- 200 a year. A cross frame in a drone's body, at x 307, between the battery floor and the front leg.
- Datum: y from the centre plane, z from the ground.
- Above: a 3 mm tray, top at z 184, with slots 3.2 × 20.2 at y ±36. Two packs, 4.6 kg together, stand on it from y 2 to 68 on each side.
- Below: the leg's backing block, 54 wide, with its sole's top at z 159.5. The sole passes under the frame, and the block's back is bonded to the frame's front face.
- Around: the shell's inside, with its floor near z 147 and a half width near 77 at z 181.
- In a hard landing the leg pushes up with 478 N.
- Dry inside, -20 to 60 °C.

Leg and battery push against each other through this frame, so it should be a deep, plain plate. I laser-cut it from 3 mm plywood, which is light and bonds well to tray, block and shell.

A notch 54.6 mm wide, with its top at z 159.6, stands over the block with room for glue. Over it 21.4 mm of depth remains. The packs hold each side down about 35 mm out, and each half of the block pushes 13.5 mm out: 239 N × 21.5 mm = 5.1 N m. On 3 × 21.4² / 6 = 229 mm³ that is 22 MPa, so I cut no lightening hole here.

Two tabs 20 mm wide fill the tray's slots and end flush with its top. They place the frame without a jig.

The part in OpenSCAD (millimetres):

```openscad
// Floor frame.

$fn = 96;

GLUE = 0.15;  // bond line between a skin and what it holds
SHELL_DRAFT = 1.5;  // degrees, at the parting of pod and booms
PLY = 3;
// x, half width, keel, crown, height of the parting, exponents above and below it
POD = [
    [-368, 26, 195, 275, 237, 2.3, 2.3],
    [-300, 47, 176, 283, 250, 2.4, 2.6],
    [-220, 65, 162, 294, 266, 2.6, 2.9],
    [-135, 80, 154, 312, 282, 2.8, 3],
    [-40, 90, 148, 331, 296, 3.4, 3],
    [60, 94, 146, 337, 300, 3.6, 3],
    [160, 95, 146, 338, 290, 2.9, 3],
    [260, 94, 146, 338, 268, 2.5, 3],
    [360, 88, 146, 332, 248, 2.4, 2.8],
    [440, 76, 148, 313, 234, 2.3, 2.6],
    [510, 56, 159, 280, 222, 2.2, 2.3],
    [560, 35, 178, 247, 213, 2.1, 2.1],
    [585, 19, 192, 225, 209, 2, 2],
    [596, 7, 200, 214, 207, 2, 2]
];
POD_WALL = 0.8;
FLOOR_FRAME_X = 307;
BATTERY_Z = 184;  // top of the tray
TAB_Y = 36;  // frame's tabs in the tray
TAB_WIDTH = 20;
BLOCK_Z = 159.5;  // top of the bow's block
BOW_BLOCK = 54;

function rise(rows, i, c) =
    (rows[i + 1][c] - rows[i][c]) / (rows[i + 1][0] - rows[i][0]);

function slope(rows, i, c) =
    let (p = rise(rows, max(i - 1, 0), c),
         q = rise(rows, min(i, len(rows) - 2), c))
    p * q > 0 ? 2 * p * q / (p + q) : 0;

// The row at x, on fair curves that pass through the given rows and never overshoot them.
function blend(rows, x) =
    let (k = max([for (i = [0 : len(rows) - 2]) if (i == 0 || rows[i][0] <= x) i]),
         step = rows[k + 1][0] - rows[k][0],
         t = (x - rows[k][0]) / step)
    [for (c = [1 : len(rows[0]) - 1])
        (1 + 2 * t) * pow(1 - t, 2) * rows[k][c]
        + t * pow(1 - t, 2) * step * slope(rows, k, c)
        + t * t * (3 - 2 * t) * rows[k + 1][c]
        + t * t * (t - 1) * step * slope(rows, k + 1, c)];

// Evenly spaced [y, z] up one side of a pod section.
function contour(rows, x, count = 96) =
    let (row = blend(rows, x),
         half = row[0], keel = row[1], crown = row[2], mid = row[3],
         fine = [for (angle = [-90 : 90])
             let (high = angle > 0 ? crown - mid : mid - keel,
                  n = angle > 0 ? row[4] : row[5],
                  radius = pow(pow(cos(angle), n) + pow(abs(sin(angle)), n), -1 / n),
                  y = half * radius * cos(angle))
             [y, mid + (high - tan(SHELL_DRAFT) * y) * radius * sin(angle)]],
         last = len(fine) - 1,
         run = [for (i = 0, s = 0; i <= last;
                     s = s + (i < last ? norm(fine[i + 1] - fine[i]) : 0), i = i + 1) s],
         ys = [for (i = [0 : last]) [run[i], fine[i][0]]],
         zs = [for (i = [0 : last]) [run[i], fine[i][1]]])
    [for (k = [0 : count])
        let (u = run[last] * k / count)
        [lookup(u, ys), lookup(u, zs)]];

// The same side, wall inside the skin.
function inner_contour(rows, x, wall) =
    let (fine = contour(rows, x),
         aft = contour(rows, x - 0.25),
         fore = contour(rows, x + 0.25),
         last = len(fine) - 1)
    [for (k = [0 : last])
        let (a = fine[max(k - 1, 0)],
             b = fine[min(k + 1, last)],
             way = [k > 0 && k < last ? b[1] - a[1] : 0, a[0] - b[0]],
             normal = way / norm(way),
             depth = wall * norm([1, 2 * ((fore[k] - aft[k]) * normal)]))
        fine[k] - depth * normal];

// The pod's inside at the narrower face of a frame, with y across and z up the sketch.
module frame_face(x, thick = PLY) {
    narrow = x + (x < 200 ? -1 : 1) * thick / 2;
    side = inner_contour(POD, narrow, POD_WALL + GLUE - 0.05);
    polygon(concat(
        side,
        [for (k = [len(side) - 2 : -1 : 1]) [-side[k][0], side[k][1]]]
    ));
}

module frame() {
    linear_extrude(height = PLY, center = true)
        difference() {
            union() {
                difference() {
                    frame_face(FLOOR_FRAME_X);
                    translate([-150, BATTERY_Z - PLY])
                        square([300, 200]);
                }
                for (side = [-1, 1])
                    translate([side * TAB_Y, BATTERY_Z - PLY])
                        square([TAB_WIDTH, 2 * PLY], center = true);
            }
            translate([-(BOW_BLOCK + 0.6) / 2, BLOCK_Z + 0.1 - 30])
                square([BOW_BLOCK + 0.6, 30]);
        }
}

frame();
```
